Design the wheel that takes the drive from a worm and passes it to a drum, one way only. Datum: the drum cap's face, z = 0.

- Axle: 2 mm steel pin, on which the wheel turns freely. A fixed lug faces it at z = 5.12.
- Worm: axis at z = 2.8, 9.8 from the axle, at 90°. Single start, lead 1.257, pitch diameter 5.2. Its grooves are 0.71 wide there and 0.9 deep in all, with 20° flanks. One turn moves the wheel 10°.
- Cap: a crown of 36 ramped teeth, 0.4 high, from radius 3.8 to 5.4. Round it stands a rim, 10.7 inside, 12.7 outside and 1.3 high.

It must push the crown forwards, anticlockwise seen from +z, with up to 37 N mm, and slip backwards at under 5 N mm. It should also press the drum lightly towards -z, to keep it on its far bearing. 50,000 a year.

Gear, ratchet springs and bearing come out of one acetal moulding, which is springy and slides on steel.

Ten degrees a turn means 36 teeth, at module 0.4. They are straight, so they draw along the axis, 2.6 wide and centred under the worm. At the pitch circle they are 0.53 thick in the 0.71 groove. The hub is 5.1 long and leaves 0.02 to the lug; its bore is 2.1.

Two curved arms, 1.2 x 0.8 in section, reach 100° round at radius 4.6, about 8 mm. Windows in the web behind them let them spring. Their noses are moulded 0.1 deeper than the crown's floor. The play, 0.02 at the lug and as much at the drum's far bearing, leaves 0.06 of that, which presses the drum towards -z with about 0.1 N. Clicking over lifts them 0.4 more, 0.46 in all: the strain is 1.5 x 0.8 x 0.46 / 8² = 0.9%, and the slip torque an estimated 3 to 4 N mm, still to be tested. The arms run 0.15 inside the cap's rim, which backs them under load.

CAD program (build123d, mm):

```python
"""Worm wheel."""

from math import acos, cos, pi, radians, sin, tan
from build123d import *

MODULE, GEAR_TEETH, PRESSURE, GEAR_FACE, GEAR_CORE_D, THINNING = 0.4, 36, radians(20), 2.6, 11.2, 0.1
LEAD_IN = 0.2
LEAD = pi * MODULE
GEAR_R = MODULE * GEAR_TEETH / 2
WALL = 2.5
DRAFT = 1
DRUM_Y = -1
DRUM_Z = 9.2
SHAFT_Y = 13
END_PLAY = 0.04
REAR_LUG_Y = 16.5
LEAN = tan(radians(DRAFT))
DRUM_L = 20
CAP_WALL = 1.2
HUB_D = 5
CROWN_R = 4.6
PAWL_W, PAWL_T, PAWL_ARC, PAWL_FOOT, PAWL_PRELOAD, WHEEL_BORE = 1.2, 0.8, 100, 20, 0.1, 2.1
WHEEL_Y = DRUM_Y + DRUM_L / 2 + CAP_WALL
WHEEL_L = round(REAR_LUG_Y - WALL / 2 + (DRUM_Z - HUB_D / 2 - WALL) * LEAN - END_PLAY / 2 - WHEEL_Y, 2)
WEB_Z = SHAFT_Y - GEAR_FACE / 2 - WHEEL_Y  # the teeth are centred under the worm
ON_EDGE = (Align.CENTER, Align.MIN)
STANDING = (Align.CENTER, Align.CENTER, Align.MIN)


def flank(r):
    """The point of a gear tooth's involute at radius r."""
    roll = acos(min(1, GEAR_R * cos(PRESSURE) / r))
    angle = (LEAD / 2 - THINNING) / GEAR_R / 2 + tan(PRESSURE) - PRESSURE - tan(roll) + roll
    return r * cos(angle), r * sin(angle)


root_r, tip_r, nose = GEAR_R - 1.25 * MODULE, GEAR_R + MODULE, WEB_Z - PAWL_T
with BuildSketch() as tooth:
    with BuildLine():
        side = ThreePointArc(flank(root_r), flank(GEAR_R), flank(tip_r))
        Line(side @ 0, (root_r - MODULE, 0))
        Line(side @ 1, ((side @ 1).X, 0))
        mirror(about=Plane.XZ)
    make_face()
with BuildPart() as pawl:  # drawn unbent: its nose presses into the crown, and holds the drum on its far bearing
    with BuildSketch(Plane.XZ), Locations((CROWN_R, nose)):
        Rectangle(PAWL_W, PAWL_T, align=ON_EDGE)
    revolve(axis=-Axis.Z, revolution_arc=PAWL_ARC + PAWL_FOOT)
    with BuildSketch(Plane.YZ.offset(CROWN_R - PAWL_W / 2)):
        Polygon((0, -PAWL_PRELOAD), (0, nose), (-PAWL_W, nose), align=None)
    extrude(amount=PAWL_W - LEAD_IN)
with BuildPart() as window:  # behind the arm, so that it can spring
    with BuildSketch(Plane.XZ.rotated((0, 0, -PAWL_ARC))), Locations((GEAR_CORE_D / 2, WEB_Z)):
        Rectangle((GEAR_CORE_D - HUB_D) / 2, GEAR_FACE, align=(Align.MAX, Align.MIN))
    revolve(revolution_arc=PAWL_ARC + PAWL_FOOT)
with BuildPart() as wheel:
    with BuildSketch(Plane.XY.offset(WEB_Z)) as rim:
        Circle(root_r)
        with PolarLocations(0, GEAR_TEETH):
            add(tooth.sketch)
        fillet(rim.vertices().sort_by_distance((0, 0))[:2 * GEAR_TEETH], MODULE / 4)
    extrude(amount=GEAR_FACE)
    with Locations((0, 0, WEB_Z + CAP_WALL)):
        Cylinder(GEAR_CORE_D / 2, GEAR_FACE, align=STANDING, mode=Mode.SUBTRACT)
    Cylinder(HUB_D / 2, WHEEL_L, align=STANDING)
    fillet(wheel.faces().filter_by(Plane.XY).sort_by(Axis.Z)[2].edges(), CAP_WALL / 3)
    with PolarLocations(0, 2, PAWL_ARC / 2):
        add(window.part, mode=Mode.SUBTRACT)
        add(pawl.part)
    Hole(WHEEL_BORE / 2)

result = wheel.part
```
